- Carries a track's sprocket and takes its torque from a worm reducer.
- Datum: the track's centre plane, outboard positive.
- Two flange bearings, 35 mm bore, grip from −71 to −29 and from 101 to 143 mm, with their balls near −54 and 118 mm.
- Sprocket hub: 35 mm bore, −22 to 36 mm, with a 10 × 8 × 56 mm key. A set screw at 24 mm, 90° from the key, must fix the hub lengthwise.
- Reducer: hollow output, 28 mm bore, −250 to −130 mm, with an 8 × 7 × 80 mm key. A washer and an M10 × 25 screw at −250 mm pull it tight on the shaft.
- Peak torque 260 N m; the track pulls the sprocket sideways with 6 kN.
- Mud outside, hand tools for repair. 160 a year.

The two bores give a stepped shaft: 35 mm from −130 to 146 mm, and 28 mm inboard of that. The step is the shoulder that the reducer is pulled against. The thin end stops at −248 mm, 2 mm short of the reducer's face, so the washer bears on the reducer and not on the shaft.

At the sprocket, 6 kN between the bearings bends with about 222 N m. With the 5 mm keyway that is some 62 MPa, or 85 MPa together with the torque. In the reducer, torque alone gives 65 MPa of shear beside the 4 mm keyway. C45 is enough, and bright bar needs no turning on the 35 mm length.

Both keyways lie on the same side, so one set-up mills them. The hub's runs from −109 to 37 mm, with its key at the outboard end. An 8.5 mm dimple takes the set screw, which then holds by shape and not only by friction. The inboard end is tapped M10, 24 mm deep.

The part in CadQuery (millimetres):

```python
"""Drive shaft."""

import math
import cadquery as cq

PRESS = 0.01
LEAD_IN = 1
TRACK_X = 501
HUB_SCREW_Z = 24
DIMPLE_D = 8.5
DIMPLE_DEPTH = 3.5
DIMPLE_POINT = DIMPLE_D / 2 / math.tan(math.radians(59))
SHAFT_D = 35
SHAFT_OUT = 146
HUB_KEY, HUB_KEY_DEPTH, HUB_KEYWAY = (10, 8, 56), 5, (-109, 37)  # DIN 6885 A
GEAR_KEY, GEAR_KEY_DEPTH = (8, 7, 80), 4  # DIN 6885 A
END_TAP = 24
GEAR_X = 311
GEAR_BORE = 28
QUILL_L = 120
SHAFT_STEP = GEAR_X + QUILL_L / 2 - TRACK_X
SHAFT_IN = SHAFT_STEP - QUILL_L + 2


def turned(*section):
    """A round body about Z from its half section, corner by corner as (radius, z)."""
    return cq.Workplane("XZ").polyline(section).close().revolve(360, (0, 0, 0), (0, 1, 0))


r, small = SHAFT_D / 2, GEAR_BORE / 2 - PRESS
shaft = turned(
    (0, SHAFT_IN + END_TAP + 9),
    (4.25, SHAFT_IN + END_TAP + 6.5),
    (4.25, SHAFT_IN + END_TAP),
    (5, SHAFT_IN + END_TAP),
    (5, SHAFT_IN),
    (small - LEAD_IN, SHAFT_IN),
    (small, SHAFT_IN + LEAD_IN),
    (small, SHAFT_STEP),
    (r - LEAD_IN, SHAFT_STEP),
    (r, SHAFT_STEP + LEAD_IN),
    (r, SHAFT_OUT - LEAD_IN),
    (r - LEAD_IN, SHAFT_OUT),
    (0, SHAFT_OUT),
)
hub_keyway = (
    cq.Workplane("YZ", origin=(r - HUB_KEY_DEPTH, 0, sum(HUB_KEYWAY) / 2))
    .slot2D(HUB_KEYWAY[1] - HUB_KEYWAY[0], HUB_KEY[0], 90)
    .extrude(HUB_KEY_DEPTH)
)
gear_keyway = (
    cq.Workplane("YZ", origin=(GEAR_BORE / 2 - GEAR_KEY_DEPTH, 0, GEAR_X - TRACK_X))
    .slot2D(GEAR_KEY[2], GEAR_KEY[0], 90)
    .extrude(GEAR_KEY_DEPTH)
)
# a set screw stands in this dimple, and keeps the sprocket in line
dimple = (
    turned((0, 0), (DIMPLE_D / 2, 0), (DIMPLE_D / 2, DIMPLE_DEPTH), (0, DIMPLE_DEPTH + DIMPLE_POINT))
    .rotate((0, 0, 0), (1, 0, 0), 90)
    .translate((0, r, HUB_SCREW_Z))
)

result = shaft.cut(hub_keyway).cut(gear_keyway).cut(dimple)
```
